The power, brake and encoder leads of a welding robot's motors enter through one opening in its base; the welding current and the wire feeder's supply come up outside it. This part closes the opening and carries the fittings. Positions (across, up) are from the opening's centre, seen from inside.

- Opening 112 × 122 mm in a flat face at least 155 mm wide and 152 high, with M5 threads at (±63, ±66).
- Heavy-duty socket centred at (−30, 0): standard cut-out 35 × 112 mm, four M4 screws at ±16 across and ±65 up from its centre. These lie over the base's face, which has a 5 mm recess, 3.5 mm deep, behind each.
- Battery box outside: M3 screws at (28, ±58); its leads pass a 10 mm grommet at (28, −42).
- Circuit board inside on four press-in standoffs for 4.2 mm holes, at (28 ± 17.5, 12 ± 28.5).
- Earth screw M4 at (−5, −45).
- Two M5 spacers inside at (−5, −31) and (−5, 49).
- Cables of 20 and 14 mm hang from the plug.
- 1,200 a year, in workshop dust.

The part is a flat carrier with many holes, so it is laser-cut and then tapped. The thickness comes from the threads. In 4 mm of S235 an M5 gets five turns and an M4 nearly six, so the socket, battery box, earth lug and spacers need no loose nuts behind the panel. Zinc plating protects it and leaves a conducting surface under the earth lug, which paint would not.

At 140 × 146 mm it overlaps the opening by 14 mm at the sides and 12 mm above and below, enough for the four 5.5 mm fixing holes. The corners have R5.

The socket's cut-out is 35 × 112 mm. The nearest thread, for the spacers, keeps 5 mm of steel beside it. The standoffs press into plain 4.2 mm holes.

The part in build123d (millimetres):

```python
"""Connector panel, drawn where it sits on the robot's base: y runs across and z up as seen from inside, and +x points into the base.
The opening's centre is at (-146, 0, 103), on the panel's inner face."""

import math
from typing import NamedTuple
from build123d import *

DRAFT = 1.5
LEAD = 0.5
GROOVE_DEPTH = 1.6
GLAND_W = 3
PITCH = {3: 0.5, 4: 0.7, 5: 0.8, 6: 1, 8: 1.25, 10: 1.5, 12: 1.75, 16: 2}  # ISO 261
CLEAR = {3: 3.4, 4: 4.5, 5: 5.5, 6: 6.6, 8: 9, 10: 11, 16: 18}  # ISO 273 medium, but 18 in place of 17.5 for M16
PANEL_X, PANEL_Z, PANEL_W, PANEL_H, PANEL_T = -146, 103, 140, 146, 4
EX, EY, EZ = Vector(1, 0, 0), Vector(0, 1, 0), Vector(0, 0, 1)


def facing(at, way, toward=None):
    """The plane through a point that looks along way; its x runs toward the given direction, or along the first free axis."""
    way = Vector(way).normalized()
    toward = Vector(toward) if toward is not None else EY if abs(way.X) > 0.7 else EX
    return Plane(origin=at, x_dir=toward - way * toward.dot(way), z_dir=way)


def oblong(u0, u1, v0, v1, r):
    return [(u0, v0, r), (u1, v0, r), (u1, v1, r), (u0, v1, r)]


def corner_arcs(corners):
    """For each corner (u, v, radius) of an outline: where its arc starts, passes and ends, and its centre."""
    arcs = []
    for before, here, after in zip(corners[-1:] + corners[:-1], corners, corners[1:] + corners[:1]):
        p, r = Vector(*here[:2]), here[2] if len(here) > 2 else 0
        a, b = (Vector(*before[:2]) - p).normalized(), (Vector(*after[:2]) - p).normalized()
        if not r:
            arcs.append((p, p, p, None))
            continue
        half, inward = math.acos(a.dot(b)) / 2, (a + b).normalized()
        centre = p + inward * (r / math.sin(half))
        arcs.append((p + a * (r / math.tan(half)), centre - inward * r, p + b * (r / math.tan(half)), centre))
    return arcs


def outline(corners):
    arcs = corner_arcs(corners)
    with BuildSketch() as sketch:
        with BuildLine():
            for (start, middle, end, centre), following in zip(arcs, arcs[1:] + arcs[:1]):
                if centre is not None:
                    ThreePointArc(start, middle, end)
                if (following[0] - end).length > 1e-6:
                    Line(end, following[0])
        make_face()
    return sketch.face()


def slab(axis, corners, start, end, edge=0, draft=DRAFT):
    """An outline in the other two coordinates, drawn along an axis from start to end with draft, its far edge rounded."""
    plane = {"x": Plane.YZ.offset(start), "y": Plane.XZ.offset(-start), "z": Plane.XY.offset(start)}[axis]
    with BuildPart() as part:
        extrude(outline(corners), abs(end - start), taper=draft)
        if edge:
            fillet(part.faces().sort_by(Axis.Z)[-1].edges(), edge)
    solid = part.solid()
    return plane * (solid if (end > start) != (axis == "y") else solid.mirror(Plane.XY))


def revolved(profile, at=(0, 0, 0), way=EZ, toward=None):
    """A profile of (radius, height, corner radius) turned about an axis."""
    with BuildPart() as part:
        revolve(Plane.XZ * outline(profile), Axis.Z)
    return facing(at, way, toward) * part.solid()


def rod(d, start, end, at=(0, 0, 0), way=EZ, bore=0):
    return revolved([(bore / 2, start), (d / 2, start), (d / 2, end), (bore / 2, end)], at, way)


class Flat(NamedTuple):
    """A milled face or pocket floor through a point; corners lie in facing(at, way). An open one has no walls."""

    name: str
    way: Vector
    at: tuple
    corners: list
    above: float = 8
    open: bool = True


class Bore(NamedTuple):
    """Flat-bottomed round seats, cleared from above the face to their depth below it. A fit is fine-bored and has a lead-in."""

    name: str
    way: Vector
    points: list
    d: float
    depth: float
    above: float = 0
    fit: bool = False


class LeadIn(NamedTuple):
    """The chamfer on the far mouth of a seat that is bored through from the other side."""

    name: str
    way: Vector
    points: list
    d: float
    depth: float = 6


class Spigot(NamedTuple):
    """A round pilot that is left standing on a face, which is milled out to the diameter round."""

    name: str
    way: Vector
    at: tuple
    d: float
    height: float
    round: float


class Groove(NamedTuple):
    """The groove in a face for an O-ring of bore d."""

    name: str
    way: Vector
    points: list
    d: float


class BackFace(NamedTuple):
    """A round seat on the far side of a wall, cut by a disc that goes in through the hole in its middle."""

    name: str
    way: Vector
    at: tuple
    d: float
    hole: float
    width: float = 6


class Mark(NamedTuple):
    """A V groove of 90 degrees from one point of a face to another."""

    name: str
    way: Vector
    at: tuple
    to: tuple
    depth: float = 0.4


class Holes(NamedTuple):
    """Drilled ("clear"), tapped ("tap") or reamed ("ream") holes."""

    name: str
    way: Vector
    points: list
    d: float
    depth: float
    kind: str = "tap"
    through: bool = False
    fine: float = 0

    @property
    def pitch(self):
        return self.fine or PITCH[self.d]

    @property
    def drill(self):
        if self.kind == "ream":
            return round(self.d - (0.2 if self.d <= 13 else 0.5), 1)
        return round(self.d - self.pitch + 0.01 if self.kind == "tap" else self.d, 1)

    @property
    def drilled(self):
        return self.depth + (3 * self.pitch if self.kind == "tap" else 1.5)

    def moved(self, by):
        return [Vector(p) + self.way * by for p in self.points]


def cutters(cut):
    """What a feature takes away."""
    if isinstance(cut, Flat):
        return [facing(cut.at, cut.way) * slab("z", cut.corners, 0, cut.above, draft=0)]
    if isinstance(cut, Mark):
        run, vee = Vector(cut.to) - Vector(cut.at), [(0, -cut.depth), (2 * cut.depth, cut.depth), (-2 * cut.depth, cut.depth)]
        return [facing(cut.at, cut.way, run) * slab("x", vee, 0, run.length, draft=0)]
    r = cut.d / 2
    if isinstance(cut, BackFace):
        return [rod(cut.d, -cut.width, 0, cut.at, cut.way)]
    if isinstance(cut, Spigot):
        top = cut.height + 8
        profile = [(0, cut.height), (r - LEAD, cut.height), (r, cut.height - LEAD), (r, 0), (cut.round / 2, 0), (cut.round / 2, top), (0, top)]
        return [revolved(profile, cut.at, cut.way)]
    if isinstance(cut, LeadIn):
        profile = [(0, -2 * LEAD), (r - LEAD, -2 * LEAD), (r + LEAD, 0), (0, 0)]
    elif isinstance(cut, Groove):
        profile = oblong(r, r + GLAND_W, -GROOVE_DEPTH, 0, 0)
    elif isinstance(cut, Bore):
        mouth = [(r, -LEAD), (r + LEAD, 0)] if cut.fit else [(r, cut.above)]
        profile = [(0, -cut.depth), (r, -cut.depth), *mouth, (0, mouth[-1][1])]
    elif cut.through:
        profile = [(0, -cut.depth - 1), (r, -cut.depth - 1), (r, 1), (0, 1)]
    else:
        core = cut.drill / 2
        point = core / math.tan(math.radians(59))
        profile = [(0, -cut.drilled - point), (core, -cut.drilled), *[(core, -cut.depth), (r, -cut.depth)] * (core < r), (r, 1), (0, 1)]
    tool = revolved(profile)
    return [facing(p, cut.way) * tool for p in cut.points]


def machine(cuts):
    """Takes each feature off the part that is being built."""
    for cut in cuts:
        add(cutters(cut), mode=Mode.SUBTRACT)


class Leaf(NamedTuple):
    """A flat stretch of sheet: anticlockwise corners, holes (u, v, d), windows, and the folds that hang on it."""

    corners: list
    holes: list = []
    windows: list = []
    folds: list = []


class Sheet(NamedTuple):
    """The first leaf lies on the plane and is t thick above it; bends have an inside radius of 1.5 t."""

    plane: Plane
    t: float
    leaf: Leaf

    @property
    def radius(self):
        return 1.5 * self.t


def folded(sheet):
    with BuildPart() as part:
        with BuildSketch():
            add(outline(sheet.leaf.corners))
            for window in sheet.leaf.windows:
                add(outline(window), mode=Mode.SUBTRACT)
            for u, v, d in sheet.leaf.holes:
                with Locations((u, v)):
                    Circle(d / 2, mode=Mode.SUBTRACT)
        extrude(amount=sheet.t)
        for fold in sheet.leaf.folds:
            along = Vector(*fold.a) - Vector(*fold.b)
            edge = Plane(origin=fold.b, x_dir=along, z_dir=EZ)
            pivot = sheet.t + sheet.radius if fold.angle > 0 else -sheet.radius
            end = edge * (Plane.XZ * outline(oblong(0, along.length, 0, sheet.t, 0)))
            revolve(end, Axis(edge.from_local_coords((0, 0, pivot)), along * fold.angle), abs(fold.angle))
            beyond = edge.location * Pos(0, 0, pivot) * Rot(fold.angle, 0, 0) * Pos(0, 0, -pivot)
            add(folded(Sheet(Plane(beyond), sheet.t, fold.leaf)))
    return sheet.plane * part.solid()


PANEL_SCREWS = Holes("panel screws", -EX, [(PANEL_X, y * (PANEL_W / 2 - 7), PANEL_Z + z * (PANEL_H / 2 - 7)) for y in (-1, 1) for z in (-1, 1)], 5, 9)
SOCKET_CUT = 112
SOCKET_BOLTS = 130
PANEL_OUT, SOCKET_Y, BATTERY_Y, STANDOFF_H, STANDOFF_HOLE = PANEL_X - PANEL_T, -30, 28, 10, 4.2
GROMMET_Z, GROMMET_D = PANEL_Z - 42, 10
BOARD_W = 44
BOARD_H = 66
BOARD_AT = Vector(PANEL_OUT + STANDOFF_H, BATTERY_Y, PANEL_Z + 12)
BOARD_HOLES = [(u * (BOARD_W / 2 - 4.5), v * (BOARD_H / 2 - 4.5)) for u in (-1, 1) for v in (-1, 1)]
SOCKET_SCREWS = Holes(
    "socket screws", -EX, [(PANEL_OUT, SOCKET_Y + y, PANEL_Z + z * SOCKET_BOLTS / 2) for y in (-16, 16) for z in (-1, 1)], 4, PANEL_T, through=True
)
BATTERY_SCREWS = Holes("battery box screws", -EX, [(PANEL_OUT, BATTERY_Y, PANEL_Z + z) for z in (-58, 58)], 3, PANEL_T, through=True)
STANDOFF_HOLES = Holes("standoffs", -EX, [(PANEL_OUT, BOARD_AT.Y + u, BOARD_AT.Z + v) for u, v in BOARD_HOLES], STANDOFF_HOLE, PANEL_T, "clear", True)
EARTH_SCREW = Holes("earth screw", EX, [(PANEL_X, -5, PANEL_Z - 45)], 4, PANEL_T, through=True)
SPACER_THREADS = Holes("spacers", EX, [(PANEL_X, -5, PANEL_Z + z) for z in (-31, 49)], 5, PANEL_T, through=True)
PANEL_CUTS = [SOCKET_SCREWS, BATTERY_SCREWS, STANDOFF_HOLES, EARTH_SCREW, SPACER_THREADS]
PANEL_SHEET = Sheet(
    Plane.YZ.offset(PANEL_OUT),
    PANEL_T,
    Leaf(
        oblong(-PANEL_W / 2, PANEL_W / 2, PANEL_Z - PANEL_H / 2, PANEL_Z + PANEL_H / 2, 5),
        [(BATTERY_Y, GROMMET_Z, GROMMET_D), *((y, z, CLEAR[5]) for _, y, z in PANEL_SCREWS.points)],
        [oblong(SOCKET_Y - 17.5, SOCKET_Y + 17.5, PANEL_Z - SOCKET_CUT / 2, PANEL_Z + SOCKET_CUT / 2, 2)],
    ),
)

with BuildPart() as part:
    add(folded(PANEL_SHEET))
    machine(PANEL_CUTS)

result = part.part
```
